A strapped battery must not slide on a quadcopter's carbon deck, nor rest on the screw heads there. This part lies between the two.

From the deck's centre, y to the nose, mm:
- The deck is 31 wide from y -38 to 38, wider beyond, and flat.
- Button heads, 5.7 across and 1.65 high, at (±13, ±46.5).
- Deck windows to be left open: groups of four triangles centred at y -25.5, 0 and 25.5. Each triangle has its point 2.2 from the group's centre and its base 11 out, 17.6 wide, corners rounded 1.5. The four point inward at 90 degree steps.
- Also to be left open: the battery lead's window, 15 wide, which starts at y -53 and runs aft, and a nose window that starts at y 58.5.
- The battery presses with 120 N at full thrust, and harder on landing.
- It should be supported out past the screw heads.
- Stays on the deck when the battery is off; damp and sun.

10,000 a year.

Grip and a little give point to rubber; silicone also stands damp and sun. At 3 mm it rises 1.35 mm above the 1.65 mm heads. The pad keeps about 1,930 mm² of contact, so 120 N is only 0.06 MPa. How far a hard landing squeezes it remains to be tested.

It is cut from adhesive-backed sheet in one stroke of a steel-rule die, which suits 10,000 a year and makes the outline and all twelve windows together. The backing holds it to the deck.

The body is 29 mm wide, 1 mm inside the deck's edge on each side, and stops at y 42, short of the heads. From there a tongue 18 mm wide runs on to y 52 at each end. The heads leave 20.3 mm between them, so it passes with about 1.1 mm each side and carries the battery beyond them.

CAD program (build123d, mm):

```python
"""Battery pad."""

from build123d import *

PAD_T = 3  # 1.35 above the screw heads, as room for the squeeze of a hard landing
TRUSS_WINDOW = [(2.2, 0, 1.5), (11, 8.8, 1.5)]  # four to a bay
TRUSS_BAYS, TRUSS_PITCH = 3, 25.5
PAD_QUARTER = [(9, 52, 3), (9, 42, 2), (14.5, 42, 3)]  # a tongue at each end carries the battery between two screw heads


def across_x(half):
    """All corners of an outline whose halves mirror each other at x = 0."""
    return half + [(-x, y, r) for x, y, r in reversed(half) if x]


def across_y(half):
    """All corners of an outline whose halves mirror each other at y = 0."""
    return half + [(x, -y, r) for x, y, r in reversed(half) if y]


def outline(corners):
    """A face bounded by straight lines and the arcs that round its corners."""
    with BuildSketch() as sketch:
        with BuildLine():
            FilletPolyline([(x, y) for x, y, _ in corners], radius=[r for _, _, r in corners], close=True)
        make_face()
    face = sketch.face()
    return face if face.normal_at().Z > 0 else -face


def truss_windows():
    """Triangular windows that match the deck's and leave crossed ribs in the pad."""
    triangle = outline(across_y(TRUSS_WINDOW))
    with BuildSketch() as windows:
        with GridLocations(0, TRUSS_PITCH, 1, TRUSS_BAYS), PolarLocations(0, 4):
            add(triangle)
    return windows.sketch


blank, windows = outline(across_x(across_y(PAD_QUARTER))), truss_windows()
with BuildPart() as pad:
    with BuildSketch():
        add(blank)
        add(windows, mode=Mode.SUBTRACT)
    extrude(amount=PAD_T)

result = pad.part
```
